Please design the starboard half of a small dome under the nose of our cargo drone. It keeps a space free for a sensor that we will choose later: a half-cylinder of 40 mm radius and 28 mm depth, below the chin panel.

The dome's centre lies on the aircraft's centreline, 865 mm ahead of the wing's leading edge. The belly there is 649 mm above the ground and rises forward at about 13 degrees. The chin panel covers it, with its outer face 2.2 mm below the belly's surface.

The panel parts on the centreline with the two nose doors, which need 4 mm between them, so your half swings with the starboard door. Expect rain, grit and air at 250 km/h. 60 a year.

A shallow ball shape gives the air no corner, so I take a spherical cap 150 mm across and 46 mm deep, measured from the belly's surface. That makes the radius 84 mm. With a 2.5 mm wall the inside is still about 31 mm deep at 40 mm from the centre, against the 28 asked for.

The half stops 2 mm short of the centreline, which gives the doors their 4 mm gap. Its rim is cut to the chin panel's own curve with 0.15 mm for adhesive, so it beds all round without a flange.

At 60 a year I print it in PA12 powder: no mould, and the curved rim costs no extra work. It is painted black. The flat side toward the gap stays open, so water can enter there, and any sensor inside must be sealed itself.

The part in build123d (millimetres):

```python
"""Starboard chin blister."""

import math
from bisect import bisect
from collections import namedtuple
from functools import cache
from build123d import *

BOND = 0.15  # bond line under a skin
X, Y, Z = Vector(1, 0, 0), Vector(0, 1, 0), Vector(0, 0, 1)
SIDES = (1, -1)  # port, starboard
POD = (
    (-1378, 0, 1035, 1035, 1035, 2.6, 2.6),
    (-1369, 150, 992, 1070, 1035, 2.9, 2.9),
    (-1345, 274, 945, 1112, 1036, 3.2, 3.2),
    (-1265, 438, 850, 1215, 1042, 3.6, 3.4),
    (-1165, 528, 768, 1329, 1055, 3.8, 3.6),
    (-1040, 586, 702, 1445, 1074, 3.9, 3.8),
    (-900, 622, 657, 1556, 1092, 4.0, 3.9),
    (-743, 641, 627, 1666, 1100, 4.0, 4.0),
    (-500, 650, 605, 1770, 1100, 4.0, 4.0),
    (-250, 650, 600, 1817, 1100, 4.0, 4.0),
    (0, 650, 600, 1824, 1100, 4.0, 4.0),
    (400, 650, 600, 1765, 1100, 4.3, 4.0),
    (780, 640, 600, 1680, 1100, 4.6, 4.0),
    (1200, 605, 622, 1660, 1100, 4.4, 3.8),
    (1600, 530, 720, 1656, 1155, 3.9, 3.3),
    (2000, 420, 875, 1654, 1250, 3.3, 2.8),
    (2400, 295, 1060, 1652, 1350, 2.8, 2.4),
    (2650, 212, 1190, 1644, 1412, 2.4, 2.2),
    (2860, 146, 1316, 1606, 1460, 2.1, 2.1),
    (2920, 127, 1353, 1591, 1472, 2.1, 2.1),
)
CROWN = 0.05  # sides, roof and belly lean this much off their middle: the draft of the shells
POD_WALL = 4
DOOR_WALL = 3
NOSE, DOOR_SEAM, DOOR_GAP = POD[0][0], -743, 4
ROOF_SEAM = -3
REAR_SEAM = 1150
CONE_SEAM = 2000
OVERRUN = 40  # a plug is so much longer than its shell at each end
LAP = 60
CHIN_WALL, CHIN_BOND, LENS_D, LENS_Y, LENS_TURN = 2, 0.17, 22, -1312, -77
BLISTER, BLISTER_Y = (150, 46, 2.5), -865  # the dome under the chin: diameter, depth, wall
FRAME = 4
DOOR_FRAME, WING_FRAME, BAY_FRAME = -616, ROOF_SEAM + FRAME / 2, 560  # aft faces
REAR_FRAME, TAIL_FRAME = REAR_SEAM, CONE_SEAM + FRAME / 2
PUSHER_Y = 2740
FIN_FRAME = 2559
COVER_Y = 952
COVER_ROW = 135
DOOR_RIM_Y = -781
FRAME_STATIONS = (DOOR_RIM_Y - FRAME, DOOR_FRAME - FRAME, WING_FRAME, BAY_FRAME, COVER_Y - COVER_ROW, REAR_FRAME, REAR_SEAM + LAP / 2, TAIL_FRAME, FIN_FRAME, PUSHER_Y)  # where the shells lie on frames, pads and straps


def fair(knots, values, u):
    """The value at u on a smooth curve through the values that never overshoots them."""
    k = min(max(bisect(knots, u) - 1, 0), len(knots) - 2)
    rate = lambda i: (values[i + 1] - values[i]) / (knots[i + 1] - knots[i])

    def slope(i):
        if i in (0, len(knots) - 1):
            return rate(min(i, len(knots) - 2))
        before, after, p, q = knots[i] - knots[i - 1], knots[i + 1] - knots[i], rate(i - 1), rate(i)
        return 3 * (before + after) / ((2 * after + before) / p + (after + 2 * before) / q) if p * q > 0 else 0

    h = knots[k + 1] - knots[k]
    t = (u - knots[k]) / h
    return (1 + 2 * t) * (1 - t) ** 2 * values[k] + t * t * (3 - 2 * t) * values[k + 1] + h * t * (1 - t) * ((1 - t) * slope(k) - t * slope(k + 1))


def ends_of(rows):
    """Where a hull begins and ends; an open end counts as lying further on."""
    return rows[0][0], rows[-1][0] + (1000 if rows[-1][1] else 0)


def station(rows, y):
    """A measure along the hull that slows down toward its closed ends, so that they come out round."""
    nose, tail = ends_of(rows)
    return math.acos(min(max(1 - 2 * (y - nose) / (tail - nose), -1), 1))


@cache
def hull_row(rows, u):
    knots = [station(rows, row[0]) for row in rows]
    return [fair(knots, [row[i] for row in rows], u) for i in range(1, 7)]


def hull_point(rows, u, turn):
    """The point of the outside at station u, turn degrees round from the widest line."""
    (nose, tail), (half, belly, roof, waist, above, below) = ends_of(rows), hull_row(rows, u)
    c, s, mean = math.cos(math.radians(turn)), math.sin(math.radians(turn)), (roof - belly) / 2
    high, n = (roof - waist, above) if s > 0 else (waist - belly, below)
    h = s * mean / high
    r = 1 / ((1 - CROWN) * (abs(c) ** n + abs(h) ** n) ** (1 / n) + CROWN * (math.hypot(c, h / 10) + math.hypot(h, c / 10)) / 1.1)
    return Vector(half * r * c, nose + (tail - nose) * (1 - math.cos(u)) / 2, waist + mean * r * s)


def hull_spot(rows, y, turn, depth=0):
    """The point at y that lies depth under the outside, and the outward normal there."""
    at = y
    for _ in range(3 if depth else 1):
        u = min(max(station(rows, at), 0.002), math.pi - 0.002)
        p = hull_point(rows, u, turn)
        normal = (hull_point(rows, u + 1e-4, turn) - p).cross(hull_point(rows, u, turn + 0.01) - hull_point(rows, u, turn - 0.01)).normalized()
        at = y + depth * normal.Y
    p -= normal * depth
    return Vector(p.X, y, p.Z), normal


def closed_curve(rows, points):
    """The pod's sections are splines; a boom's are chains of arcs."""
    if rows is POD:
        return Wire([Edge.make_spline(points, periodic=True, parameters=list(range(len(points) + 1)))])
    return Wire([Edge.make_three_point_arc(points[k - 1], points[k], points[k + 1]) for k in range(0, len(points), 2)])


@cache
def hull_ring(rows, y, depth=0):
    return [hull_spot(rows, y, 7.5 * k - 90, depth)[0] for k in range(48)]


@cache
def hull(rows, y0, y1, depth=0, count=26):
    """The solid from y0 to y1, lofted through rings that lie depth under the outside."""
    nose, tail = ends_of(rows)
    nose, tail = nose + depth, tail - depth
    frames = [y for y in FRAME_STATIONS if rows is POD and y0 < y < y1]
    marks = [math.acos(1 - 2 * (min(max(y, nose + 0.3), tail - 0.3) - nose) / (tail - nose)) for y in (y0, *frames, y1)]
    steps = [max(round(count * (b - a) / (marks[-1] - marks[0])), 1) for a, b in zip(marks, marks[1:])]
    places = [nose + (tail - nose) * (1 - math.cos(u)) / 2 for u in [a + (b - a) * k / n for a, b, n in zip(marks, marks[1:], steps) for k in range(n)] + marks[-1:]]
    return Solid.make_loft([closed_curve(rows, hull_ring(rows, round(y, 6), depth)) for y in places])


Bore = namedtuple("Bore", "at along d depth tap fit", defaults=(0, None))  # tap: depth of thread; fit: "ream", or a countersink's diameter


def spot(place, x=0, y=0, z=0):
    return (place * Pos(x, y, z)).position


def way(place, v=Z):
    return spot(place, *v) - place.position


def mirrored(place, axis="y", thickness=0):
    """The place on the other side for a piece that is symmetric across its own axis; a flat piece is turned over."""
    flip = lambda v: Vector(-v.X, v.Y, v.Z)
    x, z = flip(way(place, X)) * (-1 if axis == "x" else 1), flip(way(place)) * (-1 if axis == "z" else 1)
    return Plane(flip(spot(place, z=thickness)), x_dir=x, z_dir=z).location


def pair(place, axis="y", thickness=0):
    return [place, mirrored(place, axis, thickness)]


def on_pod(y, turn, depth=0, rows=POD):
    point, normal = hull_spot(rows, y, turn, depth)
    return Plane(point, x_dir=Y.cross(normal), z_dir=normal).location


def through(place, d, reach=15):
    """A hole through a skin, along the axis of a place."""
    return Bore(spot(place, z=reach), -way(place), d, 2 * reach)


def keep(x=(-5000, 5000), y=(-5000, 5000), z=(-5000, 5000)):
    """Trims the piece to these limits."""
    with Locations((x[0], y[0], z[0])):
        Box(x[1] - x[0], y[1] - y[0], z[1] - z[0], align=Align.MIN, mode=Mode.INTERSECT)


LENSES = pair(on_pod(LENS_Y, LENS_TURN))
Panel = namedtuple("Panel", "y0 y1 trim bores wall inside", defaults=[POD_WALL, POD_WALL])  # inside: how deep its inner face lies
DOORS = [Panel(NOSE, DOOR_SEAM - DOOR_GAP, dict(x=sorted((s * DOOR_GAP / 2, s * 700))), [through(p, LENS_D)], DOOR_WALL, DOOR_WALL) for s, p in zip(SIDES, LENSES)]


def pod_room(shell, depth=POD_WALL):
    """What a shell encloses, running on past its ends."""
    return hull(POD, shell.y0 - OVERRUN, shell.y1 + OVERRUN, depth)


@cache
def make_port_chin_blister():
    # It parts with the chin panel
    d, depth, wall = BLISTER
    radius = (d * d / 4 + depth**2) / (2 * depth)
    with BuildPart() as part:
        with Locations(on_pod(BLISTER_Y, -90) * Pos(0, 0, depth - radius) * Rot(0, 90, 0)):
            Sphere(radius)
            Sphere(radius - wall, mode=Mode.SUBTRACT)
        keep(x=(DOOR_GAP / 2, d))
        add(pod_room(DOORS[0], -CHIN_BOND - CHIN_WALL - BOND), mode=Mode.SUBTRACT)
    return part.part


piece = make_port_chin_blister()

with BuildPart() as part:
    add(piece.mirror(Plane.YZ))

result = part.part
```
